- Insulates half the length of a motor's stator slots and shapes the coil heads at that end. One goes in from each end of the stack; 20,000 a year.
- Datum: the stack's end face, on the axis. The stack is 66 mm long, give or take half a 0.5 mm sheet.
- Slots: six, between radii 29 and 38.2 mm, separated by parallel poles 14 mm wide, with 1.5 mm corner radii. Each opens to the bore through a 3.4 mm mouth, which a winding needle must pass.
- Coils: 24 turns of 1 mm wire round each pole, five turns wide at 1.06 mm pitch, built up to 7.5 mm above the datum.
- Room above the datum: radii 26 to 38.5 mm, 10 mm high. At one end a flat circuit board rests on the former.
- The winding runs hot, on a 40 V supply.

Thin liners and tall walls in one insulating piece point to injection moulding. Glass-filled PA6 stays stiff next to a hot winding, and the V0 grade does not feed a flame.

Six liners, 0.85 mm thick, reach 32.7 mm into the slots with 0.1 mm of play at the mouth and 0.6 degrees of draft. The two formers leave 0.6 mm between their liners, so a short stack cannot make them collide.

A 1.2 mm flange lies on the end face, and its edges into the slots are rounded to 0.7 mm to spare the enamel. Each liner is open towards the bore for the needle, 3.4 mm wide at the tip and widening towards the flange so that it leaves the mould.

Two walls stand at each pole, 1.3 mm thick and 6.8 mm apart, enough for five turns. They rise 8.5 mm above the stack, 1 mm more than the coil, so the board rests on plastic and not on wire.

CAD program (build123d, mm):

```python
"""Coil former."""

from math import radians, tan
from build123d import *

FRAME = 85
STATOR_L = 66
DRAFT = 1
POLES, POLE_W, SHOE_R, YOKE_R, SLOT_R, MOUTH_W = 6, 14, 29, 38.2, 1.5, 3.4
FORMER_T, FORMER_IN_R, FORMER_OUT_R = 1.2, 26.6, 38.4
LINER_T, LINER_L, LINER_PLAY, LINER_DRAFT, LINER_EDGE_R = 0.85, STATOR_L / 2 - 0.3, 0.1, 0.6, 0.7
GUARD_T, GUARD_H = 1.3, 8.5
GUARDS = ((28.3, 13.6), (36.4, 11))  # radius and width of the walls beside a coil head
UP = (Align.CENTER, Align.CENTER, Align.MIN)
OUTWARD = (Align.MIN, Align.CENTER)


def lean(length, angle):
    return length * tan(radians(angle))


def ring(outside, bore, length, edge=0):
    with BuildPart() as part:
        Cylinder(outside / 2, length, align=UP)
        Hole(bore / 2)
        if edge:
            chamfer(part.edges().filter_by(GeomType.CIRCLE), edge)
    return part.part


def slot_outline(inset=0):
    """The six winding slots, without their mouths."""
    with BuildSketch() as slots:
        Circle(YOKE_R - inset)
        Circle(SHOE_R + inset, mode=Mode.SUBTRACT)
        with PolarLocations(0, POLES):
            Rectangle(FRAME, POLE_W + 2 * inset, align=OUTWARD, mode=Mode.SUBTRACT)
        fillet(slots.vertices(), SLOT_R - inset)
    return slots.sketch


def slot_plugs(inset, top):
    """Tapered bodies in the six slots, from z = top down to the liners' ends."""
    with BuildPart() as plugs:
        with BuildSketch(-Plane.XY.offset(top)):
            add(slot_outline(inset))
        extrude(amount=top + LINER_L, taper=LINER_DRAFT)
    return plugs.part


with BuildPart() as former:
    add(ring(2 * FORMER_OUT_R, 2 * FORMER_IN_R, FORMER_T))
    add(slot_plugs(LINER_PLAY, 0))
    add(slot_plugs(LINER_PLAY + LINER_T, FORMER_T), mode=Mode.SUBTRACT)
    slot_mouths = former.faces().sort_by(Axis.Z)[-1].inner_wires().sort_by(SortBy.LENGTH)[:POLES]
    fillet(slot_mouths.edges(), LINER_EDGE_R)
    with BuildSketch(*[Plane.YZ.rotated((0, 0, 360 / POLES * (k + 0.5))) for k in range(POLES)]):  # the needle's way into each slot
        narrow, wide = MOUTH_W / 2, MOUTH_W / 2 + lean(LINER_L + FORMER_T, DRAFT)
        Polygon((-narrow, -LINER_L), (narrow, -LINER_L), (wide, FORMER_T), (-wide, FORMER_T), align=None)
    extrude(amount=(SHOE_R + YOKE_R) / 2, mode=Mode.SUBTRACT)
    with BuildSketch(Plane.XY.offset(FORMER_T)):
        for radius, width in GUARDS:
            with PolarLocations(radius, POLES):
                Rectangle(GUARD_T, width)
    extrude(amount=GUARD_H - FORMER_T, taper=DRAFT)

result = former.part
```
